- Bottom member of a guard's front wall, which has folding doors between two fixed windows.
- Datum: its outfeed end. The wall is 2,280 mm long.
- Four posts of 40 mm slotted profile stand on it, centred at 20, 168, 2,112 and 2,260 mm, with M8 threads in their cores. The windows between the outer pairs need a slot for a 6 mm pane in its gasket.
- The doors hang on the inner posts. Open, and with someone leaning on them, they push a post's foot sideways with about 250 N.
- Plates on the folding leaves lap the sill's outer face by 10 mm, so that the leaves can't be pushed inward.
- It lies flat on a steel deck that reaches from 40 to 2,240 mm. Holes for M6 screws come up through the deck at 200, 1,140 and 2,080 mm.
- 12 a year.

The sill ties four posts to the deck and sets the doorway's width, so I make it one piece over the wall's full 2,280 mm. All four posts then stand on the same bar, and their spacing is drilled in, not set by the fitters.

It is the guard's 40 x 40 mm slotted profile, anodised. The upper slot takes the window gaskets. Nuts in the lower slot take the deck's three M6 screws, and they can shift along it if the holes don't quite agree. The outer face is plain enough for the door plates to bear on.

Each post is held by one M8 x 45 from below, through a 9 mm hole. The hole is opened to 14 mm underneath, which leaves 26 mm from the head's seat to the post, 12 mm of it the open upper slot, and sinks the head 6 mm, so the sill still lies flat. The screw has 19 mm in the post's core. These screws go in before the frame is set on the deck, which covers the inner two.

Nothing is screwed to the sill's ends, so they aren't tapped.

The model, in build123d:

```python
"""Front sill. It runs along z from its outfeed end; y points up."""

from collections import namedtuple
from functools import cache
from build123d import *

DECK = 820  # top of the deck above the floor
GUARD_W, GUARD_L, TOP = 1100, 2280, 2170
ROTOR_D = 250
X, Y, Z = Vector(1, 0, 0), Vector(0, 1, 0), Vector(0, 0, 1)
CUT = Mode.SUBTRACT
BOTH = (-1, 1)
CLEAR = {3: 3.4, 4: 4.5, 5: 5.5, 6: 6.6, 8: 9, 10: 11, 12: 13.5, 16: 17.5}


def at(origin, z=Z, x=None):
    """The place whose z axis, and if it matters x axis, point as given."""
    return Location(Plane(origin, x_dir=x, z_dir=z))


def span(size):
    """From and to; a single number is a width about zero."""
    return sorted(size) if isinstance(size, tuple) else (-size / 2, size / 2)


def grid(xs, ys, zs):
    """Points at every combination; each of the three is a number or several."""
    xs, ys, zs = (v if isinstance(v, (tuple, list)) else (v,) for v in (xs, ys, zs))
    return [(x, y, z) for x in xs for y in ys for z in zs]


def pair(apart, middle=0):
    return (middle - apart / 2, middle + apart / 2)


def evenly(count, pitch):
    return [pitch * (k - (count - 1) / 2) for k in range(count)]


def rods(d, starts, way, length, mode=Mode.ADD):
    with Locations(*[at(start, way) for start in starts]):
        Cylinder(d / 2, length, align=(Align.CENTER, Align.CENTER, Align.MIN), mode=mode)


def drill(d, starts, way, depth):
    rods(d, starts, way, depth, CUT)


def prism(plane, sketch, along, mode=Mode.ADD):
    """Extrudes a sketch on Plane.XY, XZ or YZ between two values of the third coordinate."""
    start, end = span(along)
    way = Vector(*(abs(c) for c in plane.z_dir))
    extrude(Pos(way * start) * (plane * sketch), amount=end - start, dir=way, mode=mode)


CAP_HEAD = {3: 5.5, 4: 7, 5: 8.5, 6: 10, 8: 13, 10: 16, 12: 18, 16: 24}
SLOT_MOUTH, SLOT_LIP, SLOT_FLOOR, SLOT_ROOM, CORE = 8.2, 4.5, 12.25, 20, 6.8  # slot I8
PULL_SPAN = 108
P = 40  # profile grid
CORE_THREAD = 24  # depth of the M8 thread in a profile's core
GRIP = 26  # from a bolt's head to the far face of the profile that it passes through
FRONT, REAR, NEAR, FAR = -P / 2, P / 2 - GUARD_W, P / 2, GUARD_L - P / 2  # middle planes of the walls
SILL, HEAD, WAIST = DECK + P, TOP - P, 1220  # top of the sills, underside of the top rails and of the end screens
POST_H, END_W = HEAD - SILL, GUARD_W - 2 * P
HINGE_POST_Y, REAR_POST_Y, SHORT_POST_Y, REAR_WAIST = 168, 623, 375, 1280
REAR_RAILS = (WAIST + P / 2, 1925)  # along the cabinet's back
HEADER_BOLTS = (HEAD - 100, HEAD - 60)
SIDELIGHT_W = HINGE_POST_Y - 1.5 * P
PORTAL_X, PORTAL_Z, PORTAL_REAR_Z = -585, 820, 850  # its rear post; lower ends of its posts
PORTAL_W, LOW_W = FRONT - PORTAL_X - P, PORTAL_X - REAR - P
SCREEN_H = HEAD - WAIST - 2 * P
TUNNEL_L, TUNNEL_H, TUNNEL_CROSS = 710, 300, 60
TUNNEL_FIXINGS, CAGE_FIXINGS = (911, 1120), (922, 1150)  # heights at which they are joined to the guard
CAGE_L = 400
CAGE_W = REAR_POST_Y - 1.5 * P
GAP = 5  # round the doors
DOOR_Z, DOOR_H = SILL + 2 * GAP, POST_H - 3 * GAP
LEAF_W = 485
NARROW_LEAF_W = GUARD_L - 2 * HINGE_POST_Y - P - 3 * LEAF_W - 5 * GAP
HANDLE_SPAN, HANDLE_Z, LOW_HANDLE_Z = 196, 1498, 1140
CAGE_DOOR_W, CAGE_DOOR_H = CAGE_W - 2 * GAP, CAGE_L - 4 * GAP
IO_Z = 1130
Member = namedtuple("Member", "length bolts cells tapped key_holes", defaults=((), (1, 1), 2, False))
KEY_HOLE_D, KEY_HOLE_END = 7, 30  # through the slots, near both ends
Bolt = namedtuple("Bolt", "z way across d", defaults=(0, 8))


def end_bolts(length):
    return [Bolt(P / 2, Y), Bolt(length - P / 2, Y)]


def handle_bolts(height):
    return [Bolt(z - DOOR_Z - P, X) for z in pair(HANDLE_SPAN, height)]


MEMBERS = {
    "Front sill": Member(GUARD_L, [Bolt(y, Y) for y in (NEAR, HINGE_POST_Y, GUARD_L - HINGE_POST_Y, FAR)], tapped=0),
    "Rear sill": Member(GUARD_L - 2 * P, [Bolt(REAR_POST_Y - P, Y)]),
    "End sill": Member(END_W, [Bolt(LOW_W + P / 2, Y)]),
    "Front top rail": Member(GUARD_L - 2 * P, [Bolt(y - P, -Y) for y in (HINGE_POST_Y, GUARD_L - HINGE_POST_Y)]),
    "Rear top rail": Member(GUARD_L - 2 * P, [Bolt(y - P, -Y) for y in (SHORT_POST_Y, REAR_POST_Y)]),
    "End top rail": Member(END_W, key_holes=True),
    "Front post": Member(POST_H, [Bolt(z - SILL, Y) for z in HEADER_BOLTS]),
    "Near corner post": Member(POST_H, [Bolt(WAIST - P / 2 - SILL, X), Bolt(REAR_WAIST - SILL, Y)]),
    "Far corner post": Member(POST_H, [Bolt(WAIST - P / 2 - SILL, X)] + [Bolt(z - SILL, -Y) for z in REAR_RAILS]),
    "Rear post": Member(POST_H, [Bolt(REAR_RAILS[0] - SILL, Y)] + [Bolt(z - SILL, -Y) for z in (REAR_WAIST, *HEADER_BOLTS)]
        + [Bolt(z - SILL, -X, 0, 6) for z in CAGE_FIXINGS]),
    "Front header": Member(SIDELIGHT_W, cells=(1, 3)),
    "Rear header": Member(REAR_POST_Y - SHORT_POST_Y - P, cells=(1, 3)),
    "Reject lintel": Member(CAGE_W, [Bolt(SHORT_POST_Y - P, Y)]),
    "Rear rail": Member(FAR - REAR_POST_Y - P),
    "Low rail": Member(LOW_W),
    "Outfeed post": Member(WAIST - SILL, [Bolt(WAIST - P / 2 - SILL, -X, -P / 2)], (1, 2), 1),
    "Infeed post": Member(WAIST - SILL, [Bolt(WAIST - P / 2 - SILL, -X)] + [Bolt(z - SILL, Y, 0, 6) for z in TUNNEL_FIXINGS], tapped=1),
    "Screen rail": Member(END_W, end_bolts(END_W), tapped=0),
    "Screen stile": Member(SCREEN_H, key_holes=True),
    "Sensor post": Member(TOP - IO_Z, [Bolt(z - IO_Z, -Y, 0, 6) for z in (WAIST + P / 2, HEAD + P / 2)], (1, 2), 0),
    "Portal front post": Member(WAIST + P - PORTAL_Z, [Bolt(WAIST + P / 2 - PORTAL_Z, -X, y) for y in pair(P)], (1, 2), 0),
    "Portal rear post": Member(WAIST + P - PORTAL_REAR_Z, [Bolt(WAIST + P / 2 - PORTAL_REAR_Z, X, y) for y in pair(P)] + [Bolt(z, Y, 0, 6)
        for z in (50, 290)], (1, 2), 0),
    "Portal beam": Member(PORTAL_W, cells=(2, 1)),
    "Tunnel top rail": Member(TUNNEL_L, [Bolt(z, -Y) for z in (P / 2, TUNNEL_L - P / 2)] + [Bolt(z, X) for z in (TUNNEL_CROSS, TUNNEL_L - TUNNEL_CROSS)],
        tapped=0),
    "Tunnel stile": Member(TUNNEL_H),
    "Tunnel cross rail": Member(PORTAL_W),
    "Cage rail": Member(CAGE_L, key_holes=True),
    "Cage cross rail": Member(CAGE_W),
    "Cage door rail": Member(CAGE_DOOR_W, end_bolts(CAGE_DOOR_W), tapped=0),
    "Cage handle stile": Member(CAGE_DOOR_H - 2 * P, [Bolt(z, X, 0, 6) for z in pair(PULL_SPAN, CAGE_DOOR_H / 2 - P)]),
    "Door rail": Member(LEAF_W, end_bolts(LEAF_W), tapped=0),
    "Narrow door rail": Member(NARROW_LEAF_W, end_bolts(NARROW_LEAF_W), tapped=0),
    "Door stile": Member(DOOR_H - 2 * P),
    "Handle stile": Member(DOOR_H - 2 * P, handle_bolts(HANDLE_Z)),
    "Low handle stile": Member(DOOR_H - 2 * P, handle_bolts(LOW_HANDLE_Z)),
}


def cores(cells):
    return [evenly(count, P) for count in cells]


@cache
def profile_section(cells):
    """Slots I8 all round, a core hole in each cell, and a void between cells."""
    xs, ys = cores(cells)
    half = [(SLOT_MOUTH / 2, 0), (SLOT_MOUTH / 2, SLOT_LIP), (SLOT_ROOM / 2, SLOT_LIP), (SLOT_ROOM / 2, 7.5), (SLOT_ROOM / 2 + 7.5 - SLOT_FLOOR, SLOT_FLOOR)]
    w, h = P * cells[0], P * cells[1]
    mouths = [Pos(x, s * h / 2) * Rot(Z=90 + 90 * s) for x in xs for s in BOTH] + [Pos(s * w / 2, y) * Rot(Z=90 * s) for y in ys for s in BOTH]
    voids = [Pos(x, y + P / 2) for x in xs for y in ys[:-1]] + [Pos(x + P / 2, y) * Rot(Z=90) for x in xs[:-1] for y in ys]
    with BuildSketch() as section:
        RectangleRounded(w, h, 2)
        with Locations(*mouths):
            Polygon(*half, *[(-u, v) for u, v in reversed(half)], align=None, mode=CUT)
        with Locations(*grid(xs, ys, 0)):
            Circle(CORE / 2, mode=CUT)
        if voids:
            with Locations(*voids):
                Rectangle(22, 13, mode=CUT)
    return section.sketch


def bolt_head(member, bolt):
    half, across = (P * member.cells[0] / 2, Y) if bolt.way.X else (P * member.cells[1] / 2, X)
    return bolt.way * (half - GRIP) + across * bolt.across + Z * bolt.z


LOADING_L = ROTOR_D + 35  # open belt before the tunnel's mouth, on which the rotors are set or arrive
TAIL_Y = 1745
HEAD_Y = GUARD_L + TUNNEL_L + LOADING_L
BED_L = HEAD_Y - TAIL_Y - 95
MEMBERS["Conveyor beam"] = Member(BED_L, cells=(3, 1), tapped=0)
ARM_POST_TOP = 2330
ARM_FOOT_T = 16
PIVOT_OUT, PIVOT_Z = 80, 2180
PIVOT_PLATE, PIVOT_T = (PIVOT_Z - 240, PIVOT_Z - 50), 20  # bolted through the post
PIVOT_SCREWS = grid(PIVOT_T - PIVOT_OUT, pair(P), pair(160, sum(PIVOT_PLATE) / 2))
MEMBERS["Arm post"] = Member(ARM_POST_TOP - DECK - ARM_FOOT_T, [Bolt(z - DECK - ARM_FOOT_T, X, y) for _, y, z in PIVOT_SCREWS], (2, 2))
name = "Front sill"

member = MEMBERS[name]
with BuildPart() as bar:
    prism(Plane.XY, profile_section(member.cells), (0, member.length))
    if member.tapped:
        drill(8, grid(*cores(member.cells), (0, member.length - CORE_THREAD)[:member.tapped]), Z, CORE_THREAD)
    if member.key_holes:
        drill(KEY_HOLE_D, grid(-P / 2, 0, (KEY_HOLE_END, member.length - KEY_HOLE_END)), X, P)
    for bolt in member.bolts:
        drill(CLEAR[bolt.d], [bolt_head(member, bolt)], bolt.way, GRIP)
        drill(CAP_HEAD[bolt.d] + 1, [bolt_head(member, bolt)], -bolt.way, 2 * P)

result = bar.part
```
